- Holds two antennas at a drone's tail, where they get knocked in every bad landing.
- Datum: frame centre, y forward; z from the top of the bottom plate, whose rear edge is at y = -89.
- Posts: 5 mm round at (±12.2, -84.5), each with a foot 6 mm across and 7 mm high.
- A plug holder on the same posts rests on this part at z = 21 and presses down with 50 N. Its floor, at z = 24.2, reaches back to y = -98.1.
- Two 4.3 mm battery leads drop from the plug at (±3.6, -92.5), from z = 22.7, and run forward between the posts.
- Video antenna: 5.5 mm mast, 5 g. It should point backward, 30 to 40° up. A 1.2 mm lead leaves its root.
- Control antenna: level across the tail, 146 mm span, with a body 5.4 mm across and 24 long. Its 1.2 mm lead leaves downward at the middle.
- Rotor blades sweep over its ends from about z = 23.
- Outdoors; 1,000 a year.

The antennas should bend away and come back, so the mount is moulded TPU. Both are gripped in bores 0.2 mm under size, without screws.

Two sleeves slide over the posts and stand on the feet, from z = 7 to 21. A bridge joins them. The feet offer only about 17 mm² of seat, so the 50 N push gives 2.9 MPa. Whether the sleeves creep there must be tested.

The mast points 33.5° up. At 40° its 8.6 mm boss would touch the plug holder's floor. The socket is 9 mm deep, with a 3 mm hole behind it for the lead.

The control antenna lies at z = 7, well below the blades, in a tube 27 mm long. A 1.6 mm slit underneath lets its lead slide in, and the last 8 mm at one end stays closed.

The mould parts on that tube's axis. The mast's boss overhangs the tube, so two side slides must form the gap between them, together with the tube's bore and the dimples in the bridge's sides. The slanted socket would need a slanted slide, so it is drilled afterwards in a jig.

The model, in CadQuery:

```python
"""Antenna mount. The top of the bottom plate, z = 0 in the brief, is at z = 6 here."""

import math
import cadquery as cq

PLATE_T = 3
ARM_T = 8
STANDOFF_L = 27
BOTTOM_Z = 3
ARM_Z = BOTTOM_Z + PLATE_T
MID_Z = ARM_Z + ARM_T
FLOOR_Z = MID_Z + PLATE_T
TOP_Z = FLOOR_Z + STANDOFF_L
GRIP, DRAFT = 0.2, 1  # seats in TPU are so much smaller than what they hold
TAIL_POSTS = [(x, -84.5) for x in (12.2, -12.2)]
STANDOFF_D = 5
TAIL_FOOT_H = 7
SLEEVE_D = 7.4
SLEEVE_JOINT_Z = 27
DIPOLE_Y = -101
DIPOLE_Z = ARM_Z + TAIL_FOOT_H
DIPOLE_BODY_D = 5.4
HOLDER_D, HOLDER_L, HOLDER_COLLAR, HOLDER_SLIT = 8.6, 27, 8, 1.6  # slit from one end for the coaxial lead
BRIDGE_TOP, BRIDGE = 20.5, [(6.6, -92.8), (9.5, -86), (13.9, -86), (13.2, -100.5)]
BRIDGE_DIMPLE_Y, BRIDGE_DIMPLE_Z, BRIDGE_DIMPLE_D, BRIDGE_DIMPLE_X = -93, 17, 1.6, 12
MAST_Y, MAST_Z, MAST_ANGLE, MAST_D, MAST_BOSS_D, MAST_LEAD_D = -98, 24.7, 33.5, 5.5, 8.6, 3
MAST_SOCKET = 9
TOWER_Y = -95.2
TOWER = ([(7, TOWER_Y + 0.2), (6, -100.2)], [(3.9, TOWER_Y), (3.6, -99.9)])  # on the bridge, and at the mast's root


def both_sides(half):
    return [*half, *((-x, y) for x, y in reversed(half) if x)]


def tapered(bottom_z, bottom, top_z, top):
    """A block with straight sides between two outlines, each given by its half."""
    return (
        cq.Workplane("XY", origin=(0, 0, bottom_z))
        .polyline(both_sides(bottom)).close()
        .workplane(offset=top_z - bottom_z)
        .polyline(both_sides(top)).close()
        .loft(ruled=True)
    )


MAST = cq.Plane(
    origin=(0, MAST_Y, MAST_Z),
    xDir=(1, 0, 0),
    normal=(0, -math.cos(math.radians(MAST_ANGLE)), math.sin(math.radians(MAST_ANGLE))),
)


def antenna_mount_blank():
    """As it leaves the mould."""
    lean, r = (BRIDGE_TOP - DIPOLE_Z) * math.tan(math.radians(DRAFT)), SLEEVE_D / 2
    bridge_top = [(x + dx * lean, y + dy * lean) for (x, y), (dx, dy) in zip(BRIDGE, ((0.8, -1), (1, -1), (-1, -1), (-1, 1)))]

    behind_tower = (
        cq.Workplane(cq.Plane(origin=(0, TOWER_Y, MAST_Z), xDir=(1, 0, 0), normal=(0, 1, 0.2 / (MAST_Z - BRIDGE_TOP))))
        .rect(4 * MAST_SOCKET, 4 * MAST_SOCKET)
        .extrude(4 * MAST_SOCKET)
    )
    boss = cq.Workplane(
        obj=cq.Solid.makeCone(
            MAST_BOSS_D / 2 + 0.15, MAST_BOSS_D / 2 - 0.15, 2 * MAST_SOCKET,
            pnt=MAST.toWorldCoords((0, 0, -MAST_SOCKET)), dir=MAST.zDir,
        )
    ).cut(behind_tower)

    mount = tapered(DIPOLE_Z, BRIDGE, BRIDGE_TOP, bridge_top)
    for x, y in TAIL_POSTS:  # sleeves, with a step at the bridge
        mount = mount.union(
            cq.Workplane("XZ", origin=(x, y, 0))
            .polyline([(0, DIPOLE_Z), (r + 0.2, DIPOLE_Z), (r + 0.1, BRIDGE_TOP), (r - 0.1, BRIDGE_TOP + 0.2), (r - 0.2, SLEEVE_JOINT_Z), (0, SLEEVE_JOINT_Z)])
            .close()
            .revolve(360, (0, 0), (0, 1))
        )
    mount = mount.union(tapered(BRIDGE_TOP, TOWER[0], MAST_Z, TOWER[1])).union(boss)

    end = HOLDER_L / 2
    holder = (
        cq.Workplane("XY", origin=(0, DIPOLE_Y, DIPOLE_Z))
        .polyline([(-end - 0.3, 0), (-end, HOLDER_D / 2), (end, HOLDER_D / 2), (end + 0.3, 0)])
        .close()
        .revolve(360, (0, 0), (1, 0))
    )
    dipole = (
        cq.Workplane("YZ", origin=(0, DIPOLE_Y, DIPOLE_Z))
        .circle((DIPOLE_BODY_D - GRIP) / 2)
        .extrude(HOLDER_L, both=True)
    )
    slit = (
        cq.Workplane("XY", origin=(HOLDER_COLLAR - HOLDER_L / 2, DIPOLE_Y, DIPOLE_Z - HOLDER_D))
        .box(HOLDER_L, HOLDER_SLIT, HOLDER_D, centered=(False, True, False))
    )
    mount = mount.union(holder).cut(dipole).cut(slit)

    for side in (1, -1):
        mount = mount.cut(
            cq.Workplane("YZ", origin=(side * BRIDGE_DIMPLE_X, BRIDGE_DIMPLE_Y, BRIDGE_DIMPLE_Z))
            .circle(BRIDGE_DIMPLE_D / 2)
            .extrude(side * 3)
        )
    return mount.cut(cq.Workplane("XY").pushPoints(TAIL_POSTS).circle(STANDOFF_D / 2).extrude(TOP_Z))


blank = antenna_mount_blank()
mount = (
    blank.copyWorkplane(cq.Workplane(MAST))
    .workplane(offset=MAST_SOCKET)
    .cboreHole(MAST_LEAD_D, MAST_D - GRIP, MAST_SOCKET, 2 * MAST_SOCKET)
)
point_h = 0.3 * (MAST_D - GRIP)  # the drill's point
point = cq.Solid.makeCone(0, (MAST_D - GRIP) / 2, point_h, pnt=MAST.toWorldCoords((0, 0, -point_h)), dir=MAST.zDir)

result = mount.cut(cq.Workplane(obj=point))
```
